- Bearing for a gathering arm that swings by 78° on an upright pin. One goes into each end of the arm's pivot tube.
- Tube: 42 mm outside, 30 mm bore, 113 mm long. A grease nipple feeds it 79 mm from its lower end, and the space between the two bearings holds the grease.
- Pin: hardened and ground, 24.92 mm.
- Beyond each end of the tube there are 2 mm to the next face, a steel shim below and a steel plate above. The arm's weight and end thrust must run on this bearing, with 0.2 mm of play at each end.
- The lower bearing carries up to 15 kN sideways.
- Swings slowly, in dust, rain and frost.
- Number needed: 320 a year.

The pin and the tube leave a wall of only 2.5 mm, and 15 kN on about 25 × 26 mm is 23 MPa. Greased tempered steel bears roughly twice that as it swings, so turned 42CrMo4 does without case hardening.

The sleeve reaches 25 mm into the tube. Two of them leave 63 mm between them for grease, and the nipple opens into that space.

A 40 mm collar, 1.8 mm thick, stands outside the tube and is the thrust face. It uses the 2 mm available and leaves the 0.2 mm of play.

The seat is 30.08 mm, a press fit in the 30 mm bore, with a tapered end to start it. Pressing closes the bore slightly, so it is turned to 25.02 mm. Seat and bore are cut in one chucking, which keeps them concentric.

CAD program (CadQuery, mm):

```python
"""Collector sleeve."""

import cadquery as cq

PRESS = 0.08  # on a sleeve, in its seat
EASE = 0.02  # on a sleeve's bore, which closes by up to 0.07 as it is pressed in
LEAD = 0.5  # lead-in of a bore
COLLAR_T = 1.8
ACC_PIN_D = 25
ACC_TUBE_D = 42
ACC_TUBE_BORE = 30


def turned(profile):
    """A turned piece from its half section: corners (diameter, z)."""
    return (
        cq.Workplane("XZ")
        .polyline([(d / 2, z) for d, z in profile])
        .close()
        .revolve(360, (0, 0, 0), (0, 1, 0))
    )


def bore_of(d, z0, z1, lead=LEAD):
    """The section of a bore with its lead-ins, from z1 down to z0."""
    return [(d + 2 * lead, z1), (d, z1 - lead), (d, z0 + lead), (d + 2 * lead, z0)]


bore = ACC_PIN_D
seat = ACC_TUBE_BORE
length = 25
collar = ACC_TUBE_D - 2
thick = COLLAR_T

result = turned(
    [
        (collar, -thick),
        (collar, 0),
        (seat + PRESS, 0),
        (seat + PRESS, length - 1),
        (seat - 1, length),
        *bore_of(bore + EASE, -thick, length),
    ]
)
```
